Please design the handle of a 133 g walking toy. A child lifts the toy by it and ties a towing string to it. Allow for a jerk of ten times the weight, 13 N upward.

Heights count from the toy's cross shaft, and y from its middle plane. The handle presses by thumb into two ribbed seats for 3.2 mm pegs at y ±11.3 mm. Their rims are at z 15.5 and they are 4.2 deep, open at the bottom, where a peg may stand out a little.

An AA cell, 14.5 mm thick, lies between the seats with its top at z 28.9. To change it, the child slides it through the handle at 22° to the horizontal, its axis then at z 30 in the handle's plane. The cell's clips spring out to y ±9.5 near z 27. Leave room for a finger above the seated cell, and stay below z 60.

Indoor use, 100,000 a year.

A lift, a finger and a slanting cell set the shape: a plain hoop of 3.2 mm round bar, moulded in ABS. The mould parts in the hoop's own plane, so it needs no slides.

The legs stand at y ±11.3, their inner faces at 9.7, just clear of the opened clips. Above z 32 they step in to ±9.3. The underside of the top bar is at z 45.8, about 8 mm over the slanting cell. With the cell seated, the opening above it is 17 mm high and 15 wide below its rounded corners, enough for a child's finger.

A 13 N jerk at mid-span gives at most 13 × 18.6 / 4 = 60 N·mm, or 19 MPa in the bar.

Each foot is a straight peg under a 4.4 mm collar that stops it at the rim. The weak direction is a shove along the toy: about 9 N at the top brings the feet to 45 MPa.

The model, in CadQuery:

```python
"""Top loop."""

import cadquery as cq

LEAD_IN = 0.3
POST_Z = 13.3
DECK_T = 2
DECK_UNDER = POST_Z - DECK_T
LOOP_D, LOOP_FOOT_Y, LOOP_TOP_Y, LOOP_JOG, LOOP_TOP, LOOP_R = 3.2, 11.3, 9.3, (32, 38), 47.4, 3.5  # the kit's handle and towing eye, which a builder may leave off
LOOP_SEAT, LOOP_COLLAR_D = 15.5, 4.4


def peg(d, z0, z1, lead):
    """A round peg from z0 to z1 at each foot of the loop, with a lead-in at z1."""
    return (
        cq.Workplane("XY", origin=(0, 0, z0))
        .pushPoints([(0, LOOP_FOOT_Y), (0, -LOOP_FOOT_Y)])
        .circle(d / 2)
        .extrude(z1 - z0)
        .faces(">Z" if z1 > z0 else "<Z")
        .edges()
        .chamfer(lead)
    )


foot = LOOP_SEAT + 1.2
half = [(0, LOOP_FOOT_Y, foot), (0, LOOP_FOOT_Y, LOOP_JOG[0]), (0, LOOP_TOP_Y, LOOP_JOG[1]), (0, LOOP_TOP_Y, LOOP_TOP)]
path = cq.Wire.makePolygon(half + [(x, -y, z) for x, y, z in reversed(half)]).fillet(LOOP_R)

loop = (
    cq.Workplane("XY", origin=(0, LOOP_FOOT_Y, foot))
    .circle(LOOP_D / 2)
    .sweep(cq.Workplane(obj=path))
    .union(peg(LOOP_COLLAR_D, LOOP_SEAT, foot, lead=LEAD_IN))
    .union(peg(LOOP_D, LOOP_SEAT, DECK_UNDER - LEAD_IN, lead=LEAD_IN))
)

result = loop
```
